Each axis of a camera stabiliser has a small direct-drive motor. Design its turning half, which holds the magnets and drives the next arm. Heights are along the axis, from the motor's back.

- The fixed half is 35 mm across and ends at 14.5.
- A magnet ring with its own steel back, 31.95 outside, lies from 16 to 23. Its radial air gap is only 0.25 mm.
- A 7 mm shaft ends at 28.7 and must turn with this part without slip, at 0.08 N m peak.
- A spacer on the shaft ends at 24.5; this part is pressed home against it.
- The arm has a 10.1 mm centring hole and up to four M2 screws, 90° apart on a 16 mm circle, which reach 3 mm past its face.
- Up to 0.3 kg hangs from it, at 3 g in a hard landing.
- 7,500 a year, outdoors.

The 0.25 mm air gap decides the process. The magnet seat and the shaft's bore must be concentric, so the cup is turned, and both can be cut from the open end in one clamping. 6061-T6 is light and turns well; it carries no flux, but the ring's steel back does.

The outside follows the fixed half at 35 mm, and the rim starts at 14.8, leaving a 0.3 mm running gap. The ring's 32 mm seat leaves a 1.5 mm wall and ends in a shoulder at 23, which sets the magnets' height.

The floor starts at 24.5, where the spacer ends, and is 3 mm thick, which the M2 threads use fully. A spigot 10 mm across and 1.2 high centres the arm. It also lengthens the bore to 4.2 mm, with 0.03 mm of interference on the shaft. Four holes on the 16 mm circle take the arm's screws.

The part in FreeCAD (millimetres):

```python
"""Rotor cup."""

import math
import FreeCAD as App
import Part
from FreeCAD import Vector

CAN_D, STATOR_L, CAN_L, CAN_GAP = 35, 14.5, 27.5, 0.3
BEARING = (7, 11, 3)
TUBE_END = 23
RING_D = 32
ROTOR_FACE = 3
ROTOR_SPIGOT = (10, 1.2)
ROTOR_CIRCLE = 16
SHAFT_PRESS = 0.03


def sin(degrees):
    return math.sin(math.radians(degrees))


def cos(degrees):
    return math.cos(math.radians(degrees))


def circle(d, count=4, start=45):
    return [(d / 2 * cos(start + k * 360 / count), d / 2 * sin(start + k * 360 / count)) for k in range(count)]


def turned(profile):
    """Revolves an outline of (radius, z) about z."""
    points = [Vector(r, 0, z) for r, z in profile]
    face = Part.Face(Part.makePolygon(points + points[:1]))
    return face.revolve(Vector(0, 0, 0), Vector(0, 0, 1), 360)


def holes(d, places, start, end):
    return [Part.makeCylinder(d / 2, end - start, Vector(x, y, start)) for x, y in places]


ROTOR_FLOOR = CAN_L - ROTOR_FACE


def rotor_cup_profile():
    r, rim, (spigot, high), ring = CAN_D / 2, STATOR_L + CAN_GAP, ROTOR_SPIGOT, RING_D / 2
    outside = [(r, rim), (r, CAN_L - 0.4), (r - 0.4, CAN_L), (spigot / 2, CAN_L), (spigot / 2, CAN_L + high - 0.3), (spigot / 2 - 0.3, CAN_L + high)]
    inside = [(ring + 0.3, rim), (ring, rim + 0.3), (ring, TUBE_END), (ring - 1.5, TUBE_END), (ring - 1.5, ROTOR_FLOOR), ((BEARING[0] - SHAFT_PRESS) / 2, ROTOR_FLOOR)]
    return outside, inside


outside, inside = rotor_cup_profile()
cup = turned([*outside, (inside[-1][0], outside[-1][1]), *inside[::-1]])
cup = cup.cut(holes(2, circle(ROTOR_CIRCLE, 4, 0), ROTOR_FLOOR, CAN_L))

result = cup
Part.show(result)
```
